The robot's wrist swings in a fork. A reducer carries it on one tine; on the other tine it needs a support for a small ball bearing, through which three thin leads also pass and twist by ±120°.

Measure inward from the tine's machined outer face. The tine has a 54 mm bore and ends at 5.5 mm; four M4 threads lie on a 63 mm circle. The moving wrist housing begins at 7.5 mm. The bearing, 40 × 52 × 7, is pressed into it and lies from 9 to 16 mm. Only its inner ring, up to 43.6 mm across, may be touched.

The fork's width varies slightly from casting to casting, and we don't shim. Twisting the forearm hard loads the bearing sideways with about 0.6 kN. 300 a year.

Three diameters in a row have to pass from a fixed tine into a moving housing, with only 2 mm between the two. A stepped hollow stub does it, turned from 6061-T6 with pilot and bearing seat in one chucking.

The 53.6 mm pilot ends flush with the tine, so it cannot rub on the wrist. From there a 43 mm neck goes on alone, small enough to face only the bearing's inner ring.

The neck stops at 8.5 mm, half a millimetre before the ring, and the 39.98 mm seat lets the ring slide. Together they take up the fork's variation. Sideways, the pilot's 0.4 mm of play lets the stub centre itself in the bearing before its four screws are tightened.

A 30 mm bore leaves the leads room to twist, and its outer edge is chamfered by 2 mm. The wall at the seat is still 5 mm, and stress stays near 600 × 12.5 / 4,300 = 2 MPa.

CAD program (build123d, mm):

```python
"""Wrist journal."""

import math
from typing import NamedTuple
from build123d import *

LEAD = 0.5
PITCH = {3: 0.5, 4: 0.7, 5: 0.8, 6: 1}
COUNTERSUNK_HEAD = 11.2  # ISO 10642 M5
CLEAR = {3: 3.4, 4: 4.5, 5: 5.5, 6: 6.6}
ZERO_PIN = 3
ZERO_NOTCH = 6
SMALL_BEARING = (40, 52, 7)
IDLE_FLOAT, IDLE_SLIDE = 0.5, 0.02  # an idle bearing slides on its journal, and stands off its shoulder; that takes up the tolerances across the fork
JOURNAL_PLAY = 0.4  # each journal centres itself in its bearing before it is screwed down
FORK_HALF = 41.5
TINE_FLOOR = 47
SMALL_JOURNAL = (54, 72, 4.5, 63, 30)
WRIST_IDLE = 31


class Holes(NamedTuple):
    """A pattern of holes. The face's z points out of the metal; a counterbore stands on the face."""
    face: Plane
    at: list
    d: float
    depth: float
    kind: str = "through"  # or "tap" (blind), "tap through", "ream" (blind), "countersunk"
    sink: tuple = ()  # counterbore: diameter, height

    def drilled(self):
        """Diameter and depth of the drill."""
        if self.kind.startswith("tap"):
            return self.d - PITCH[self.d], self.depth + 2.5 * PITCH[self.d] * (self.kind == "tap")
        return (self.d - 0.2, self.depth + 1) if self.kind == "ream" else (self.d, self.depth)


def facing(way, at, x=0, y=0):
    """The plane at that coordinate whose z is the way named; x and y move its origin along the other two axes."""
    sign, axis = (1 if way[0] == "+" else -1), way[1]
    origin = {"X": (at, x, y), "Y": (x, at, y), "Z": (x, y, at)}[axis]
    return Plane(origin, x_dir=(0, 1, 0) if axis == "X" else (1, 0, 0), z_dir=[sign * (axis == a) for a in "XYZ"])


def polar(d, angles):
    return [(d / 2 * math.cos(math.radians(a)), d / 2 * math.sin(math.radians(a))) for a in angles]


def circle_of(d, count, start=0):
    return polar(d, [start + 360 * k / count for k in range(count)])


def chamfered(points):
    """A closed outline of (r, z); a third number breaks that corner."""
    out = []
    for before, p, after in zip(points[-1:] + points[:-1], points, points[1:] + points[:1]):
        ends = (before, after) if len(p) > 2 else ()
        out += [tuple(v + (w - v) * p[2] / math.dist(p[:2], q[:2]) for v, w in zip(p[:2], q)) for q in ends] or [p]
    return out


def turned(points):
    """The outline (r, z) revolved about z."""
    with BuildPart() as piece:
        with BuildSketch(Plane.XZ):
            with BuildLine():
                Polyline(*chamfered(points), close=True)
            make_face()
        revolve(axis=Axis.Z)
    return piece.part


def rail(x0, x1, y, width, low, high):
    """A bar along x with round ends."""
    with BuildPart() as bar:
        with BuildSketch(facing("+Z", low, (x0 + x1) / 2, y)):
            SlotCenterToCenter(x1 - x0, width)
        extrude(amount=high - low)
    return bar.part


def cut(*shapes):
    add(list(shapes), mode=Mode.SUBTRACT)


def drill(*patterns):
    """Takes the holes out of the piece that is being built."""
    tools = []
    for holes in patterns:
        r, (core, deep), top = holes.d / 2, holes.drilled(), holes.sink[1] if holes.sink else 0
        line = [(0, top), (holes.sink[0] / 2, top), (holes.sink[0] / 2, 0), (r, 0)] if holes.sink else [(0, 0), (r, 0)]
        if holes.kind == "countersunk":
            line = [(0, 0), (COUNTERSUNK_HEAD / 2, 0), (r, r - COUNTERSUNK_HEAD / 2)]
        line.append((r, -holes.depth))
        blind = holes.kind in ("tap", "ream")
        line += [(core / 2, -holes.depth), (core / 2, -deep), (0, -deep - 0.18 * core)] if blind else [(0, -holes.depth)]
        tool = turned(line)
        tools += [holes.face.location * Pos(*p) * tool for p in holes.at]
    cut(*tools)


def notch(*marks):
    """Takes the zero marks out of the piece that is being built."""
    cut(*[m.face.location * Rot(0, 0, m.angle) * rail(m.radius, m.radius + ZERO_PIN, 0, ZERO_PIN, -ZERO_NOTCH, 0) for m in marks])


def machined(outline, holes, *marks):
    """A turned piece with its holes."""
    with BuildPart() as piece:
        add(turned(outline))
        drill(*holes.values())
        if marks:
            notch(*marks)
    return piece.part


def journal_outline(size, bearing, play, shoulder, neck, tip):
    """A hollow idle journal; its flange stands on z = 0. Pilot, neck and bearing seat end at these depths."""
    pilot, flange, thick, _, inside = size
    r, seat = (pilot - play) / 2, (bearing[0] - IDLE_SLIDE) / 2
    step = min(r, bearing[0] / 2 + (bearing[1] - bearing[0]) / 8)
    necked = [(r, -shoulder, LEAD)] if neck == shoulder else [(step, -neck), (step, -shoulder), (r, -shoulder, LEAD)]
    return [(inside / 2, -tip, 1), (seat, -tip, LEAD), (seat, -neck), *necked, (r, 0), (flange / 2, 0), (flange / 2, thick, LEAD), (inside / 2, thick, 2)]


WRIST_JOURNAL = journal_outline(SMALL_JOURNAL, SMALL_BEARING, JOURNAL_PLAY, TINE_FLOOR - FORK_HALF, TINE_FLOOR - WRIST_IDLE - SMALL_BEARING[2] - IDLE_FLOAT, TINE_FLOOR - WRIST_IDLE)
WRIST_JOURNAL_HOLES = {"flange": Holes(facing("+Z", SMALL_JOURNAL[2]), circle_of(SMALL_JOURNAL[3], 4, 45), CLEAR[4], SMALL_JOURNAL[2])}

result = machined(WRIST_JOURNAL, WRIST_JOURNAL_HOLES)
```
